A carrier's load tray needs an end wall at the front that stops a 200 kg crate, 400 mm wide, pushing forward with 920 N under braking. From the tray's middle (x to the carrier's right) and the tops of its two bearers (20 mm wide, at x = ±159), the slats' tops are at z = 22; side rails of 1.5 mm bent angle, outer faces at x = ±320, end against the wall's back. A sensor hood's flat back plate lies on its front, held by M5 screws at x = ±91, z = 28, whose button heads, 9.5 mm across and 2.75 high, stand on the wall's back, and two M4 button heads, 7.6 mm across and 2.2 high, stand out of that plate at x = -56 and 78, z = 18. Outdoor use, 200 a year.

The crate stands on slats 22 mm up, so a wall 48 mm high catches its lowest 26 mm. It meets the heads of the hood's two M5 screws first, with 460 N on each. The leg is held only at bearers and rails, so the push twists the profile on its way to the bearers. In 2 mm sheet, 460 × 27 = 12,420 N mm on a torsion constant of 71 × 2³ / 3 = 189 mm⁴ gives 12,420 × 2 / 189 = 131 MPa of shear. Bending between the bearers adds about 460 × 68 / 347 = 90 MPa; together that equals 244 MPa, over the 235 at which S235 yields.

So the sheet is 3 mm thick, still S235. Its torsion constant is 70 × 3³ / 3 = 630 mm⁴, and the same push gives 460 × 26.5 × 3 / 630 = 58 MPa of shear and 460 × 68 / 503 = 62 MPa of bending, which together equal about 118 MPa, half the yield stress. The third millimetre lies on the tray's side, so the rails' designer is asked to end them 3 mm behind the wall's front face, 1 mm sooner than a 2 mm wall would need.

A single bend gives a 25 mm leg that points into the tray and rests on bearers and rails, where it is welded. The rails' inside bends would lift its ends, so the lower 7 mm is cut away over the last 6.5 mm at each end.

The hood's screws get 5.5 mm holes. The two M4 heads would hold the hood's plate off the wall, so they sink into 9 mm holes. All holes are laser-cut in the flat, then the sheet is bent once over its 640 mm length.

The model, in CadQuery:

```python
"""Front rim, turned half round about z: its front face is y = 0, y points back into the tray and x to the carrier's left. z = 0 is the bearers' tops."""

import cadquery as cq

SIDES = (1, -1)
SHEET = 3  # 2 mm would yield as the crate's push twists the profile
CLEAR = {3: 3.4, 4: 4.5, 5: 5.5, 6: 6.6, 8: 9, 12: 13, 20: 20.5}
TRAY_HALF = 320
TRAY_Z = 495
RIM_H = 48
LEG_W = 25
FRONT_WINDOW = (42, 62, -11, 6)
HOOD_SCREW_X = 91
HOOD_SCREW_Z = 523
HAT_SCREW_X, HAT_SCREW_Z = 67, 513
RADIO_AT = (-FRONT_WINDOW[2], 499)

holes = [*((s * HOOD_SCREW_X, HOOD_SCREW_Z, CLEAR[5]) for s in SIDES), *((s * HAT_SCREW_X - RADIO_AT[0], HAT_SCREW_Z, 9) for s in SIDES)]

# Section of a sheet that is bent square; the inside radius is one thickness.
rim = (
    cq.Workplane("YZ")
    .moveTo(0, RIM_H)
    .lineTo(0, 2 * SHEET)
    .tangentArcPoint((2 * SHEET, 0), relative=False)
    .lineTo(LEG_W, 0)
    .lineTo(LEG_W, SHEET)
    .lineTo(2 * SHEET, SHEET)
    .tangentArcPoint((SHEET, 2 * SHEET), relative=False)
    .lineTo(SHEET, RIM_H)
    .close()
    .extrude(TRAY_HALF, both=True)
    .edges("|Y and >Z")
    .fillet(2)
)
rim = rim.cut(
    cq.Workplane("XY")
    .pushPoints([(s * TRAY_HALF, 0) for s in SIDES])
    .box(4 * SHEET + 1, 3 * LEG_W, 4 * SHEET + 2)
)
for x, z, d in holes:
    rim = rim.cut(cq.Workplane("XZ").center(x, z - TRAY_Z).circle(d / 2).extrude(-2 * SHEET))

result = rim
```
